Background: a drone's rear arm is a trough, open below, that holds a motor and a crown gear. This piece closes it. Datum in mm: rotor axis and arm's top face; x toward the hinge, z up.

Requirements:
- Arm: underside z -12; round pod of radius 9.55 at the rotor; beam 10.2 wide inside. Its underside slopes up to z -9 from a slanted line, x 49 at one side and x 53 at the other; the other hand is its mirror image.
- Screws 1.4 x 4 from below at (10.1, ±7.4) and (44, 0), into bosses that end at z -9.8; heads bear at z -10.9. Below the two side bosses the arm's walls are notched 4.24 wide, up to z -9.8.
- Motor: 8.1 across, x 9.8 to 26.5, axis z -6.1. Press it up through a foam pad 7 x 5 x 1.3, and let its cooling air out.
- Shaft head: 2.6 across, down to z -11.9.
- A clip-on rotor guard needs a 4.5 slot in the side away from the hinge.
- Ground is at z -19.7.
- Fits arms of both hands; 600,000 a year.

To fit both hands of arm the cover must be symmetrical about x, and then one tool makes them all. It is injection moulded in ABS.

A strip 1 mm thick and 9.96 wide slips between the beam's walls with 0.12 mm a side, and ends at x 49, where the first side of either arm starts to slope. Two low cradles stand on it under the can. Between them the foam is squeezed from 1.3 to 0.85 mm, which takes up tolerance and keeps the can from turning. Three slots behind the motor let the air out.

Under the rotor a cup 22 mm across closes the pod, with a collar round it that carries the guard's slot. Two ears reach the side bosses and leave 1.1 mm under each screw head.

A short foot ends at z -15, well off the ground. It is cored from above, which keeps its wall even and gives the shaft head more room. The head stands only 0.1 mm above the cup, so small errors in height can sink it into the core, and the screw holes let the cover sit 0.1 mm off centre. A mouth 2.7 mm across would clear the head by only 0.05 mm a side, and the head could rub. The mouth is therefore 3.2 mm across: it clears the head by 0.3 mm a side, or 0.2 mm with the cover off centre, and still leaves the foot a wall of about 1 mm.

The part in CadQuery (millimetres):

```python
"""Rear arm cover."""

import math
import cadquery as cq

WALL = 0.9
SKIN = 1.0
STOUT = 1.1
DRAFT = 1.0
SLIM = 0.6
SMALL_CLEAR = 1.6
SMALL_WELL = 3.0
ARM_W = 12
ARM_H = 12
NECK_BOTTOM = -9
POD_R = 9.55
EAR_X = 10.1
EAR_Y = 7.4
EAR_D = 4.0
CRADLES = (15.4, 25.2)
STRIP_SCREW_X, HEAD_Z, COVER_SEAT = 44, -10.9, -9.8     # the cover's screws: under their heads, and where the cover meets the bosses
CUP_R = 11
REAR_CUP = -ARM_H - STOUT
COLLAR_TOP, COLLAR_END, COLLAR_PEG, COLLAR_NOTCH = -8, 2, -4.2, 4.5
STRIP_END, SIDE_PLAY = 49, 0.12
OUTLET, OUTLET_X, OUTLET_PITCH = (14, 1.9), 33.6, 3     # three slots in the strip let the motor's cooling air out
NUB_D, NUB_Z = 4.6, -15                                 # rear foot
MOTOR_D = 8.1
MOTOR_X, MOTOR_Z = 9.8, -6.1                            # its front face and its axis, in the arm


def tan(degrees):
    return math.tan(math.radians(degrees))


COVER_SCREWS = [(EAR_X, -EAR_Y), (EAR_X, EAR_Y), (STRIP_SCREW_X, 0)]


def prism(x0, x1, y0, y1, z0, z1, draft=0.0):
    """A rectangular block from z0 to z1, narrowing on the way by the draft."""
    w, h, shrink = x1 - x0, y1 - y0, 2 * abs(z1 - z0) * tan(draft)
    return (
        cq.Workplane("XY", origin=((x0 + x1) / 2, (y0 + y1) / 2, z0))
        .rect(w, h)
        .workplane(offset=z1 - z0)
        .rect(w - shrink, h - shrink)
        .loft(ruled=True)
    )


def peg(x, y, z0, z1, d, draft=SLIM):
    """A round post or hole of diameter d at z0, narrowing toward z1."""
    length = abs(z1 - z0)
    return cq.Workplane(obj=cq.Solid.makeCone(
        d / 2, d / 2 - length * tan(draft), length,
        cq.Vector(x, y, z0), cq.Vector(0, 0, math.copysign(1, z1 - z0))))


rim, half = -ARM_H, ARM_W / 2 - WALL - SIDE_PLAY

# Cup under the pod, and two ears
cover = peg(0, 0, rim, REAR_CUP, 2 * CUP_R, 2)
cover = cover.union(prism(POD_R - 1, EAR_X + EAR_D / 2, -half, half, rim, REAR_CUP, DRAFT))

root, tip = half - 0.9, EAR_Y + EAR_D / 2
ear = (
    cq.Workplane("XY", origin=(EAR_X, (root + tip) / 2, rim))
    .placeSketch(cq.Sketch().rect(EAR_D, tip - root).vertices(">Y").fillet(1.9))
    .extrude(COVER_SEAT - rim, taper=SLIM)
)
cover = cover.union(ear).union(ear.mirror("XZ"))

# Collar, with its gap, pegs and notch for a rotor guard
collar = peg(0, 0, rim, COLLAR_PEG, 2 * CUP_R).cut(peg(0, 0, rim, 0, 2 * (CUP_R - STOUT), -SLIM))
keep = (
    cq.Workplane("XZ")
    .polyline([(-12, rim), (COLLAR_END + 3, rim), (COLLAR_END - 2, COLLAR_TOP), (-12, COLLAR_TOP)])
    .close()
    .extrude(12, both=True)
)
guard_peg = (
    cq.Workplane("YZ", origin=(8, 0, 0))
    .placeSketch(
        cq.Sketch()
        .polygon([(-1.4, rim), (1.4, rim), (1.2, COLLAR_PEG - 0.1), (-1.2, COLLAR_PEG - 0.1), (-1.4, rim)])
        .vertices(">Y")
        .fillet(1)
    )
    .extrude(4)
)
for turn in (-48, 48):
    keep = keep.union(guard_peg.rotate((0, 0, 0), (0, 0, 1), 180 + turn))
cover = cover.union(collar.intersect(keep))
cover = cover.cut(prism(-CUP_R - 2, -CUP_R + 2, -COLLAR_NOTCH / 2, COLLAR_NOTCH / 2, COLLAR_TOP - 2.6, 0, -DRAFT))

# Strip with the lower cradles and a sunk screw seat
cover = (
    cover
    .union(prism(MOTOR_X, STRIP_END, -half, half, rim, rim + SKIN))
    .union(prism(STRIP_END - STOUT, STRIP_END, -half + 0.1, half - 0.1, rim, NECK_BOTTOM))
    .union(peg(STRIP_SCREW_X, 0, rim, COVER_SEAT, SMALL_WELL + 2))
)
for x in CRADLES:
    thick, wide = STOUT + 0.1, 2 * half - 0.3
    motor = cq.Workplane("YZ", origin=(x - 1, 0, MOTOR_Z)).circle((MOTOR_D - 0.04) / 2).extrude(2)
    cradle = prism(x - thick / 2, x + thick / 2, -wide / 2, wide / 2, rim, MOTOR_Z - 2.2, SLIM)
    cover = cover.union(cradle.cut(motor))

# Room for the three screws' heads: under each ear, and in the strip
well_x, well_y = (EAR_D + 1) / 2, (SMALL_WELL + 2) / 2
well = prism(
    EAR_X - well_x, EAR_X + well_x, EAR_Y + 1 - well_y, EAR_Y + 1 + well_y, rim, HEAD_Z, DRAFT
).cut(peg(0, 0, rim, COVER_SEAT, 2 * CUP_R, -2))
cover = cover.cut(well).cut(well.mirror("XZ")).cut(peg(STRIP_SCREW_X, 0, rim, HEAD_Z, SMALL_WELL))

screws = (
    cq.Workplane("XY", origin=(0, 0, rim))
    .pushPoints(COVER_SCREWS)
    .circle(SMALL_CLEAR / 2)
    .extrude(COVER_SEAT - rim)
)
outlets = (
    cq.Workplane("XY", origin=(OUTLET_X, 0, rim))
    .pushPoints([(0, -OUTLET_PITCH), (0, 0), (0, OUTLET_PITCH)])
    .slot2D(*OUTLET)
    .extrude(SKIN)
)
cover = cover.cut(screws).cut(outlets)

# Rear foot
cover = cover.union(peg(0, 0, REAR_CUP, NUB_Z, NUB_D + 0.4, 4))
cover = cover.faces("<Z").edges().fillet(0.8)
cover = cover.cut(peg(0, 0, -ARM_H, NUB_Z + STOUT, NUB_D - 1.4, 4))       # its mouth clears the shaft's spinning head by 0.3 a side

result = cover
```
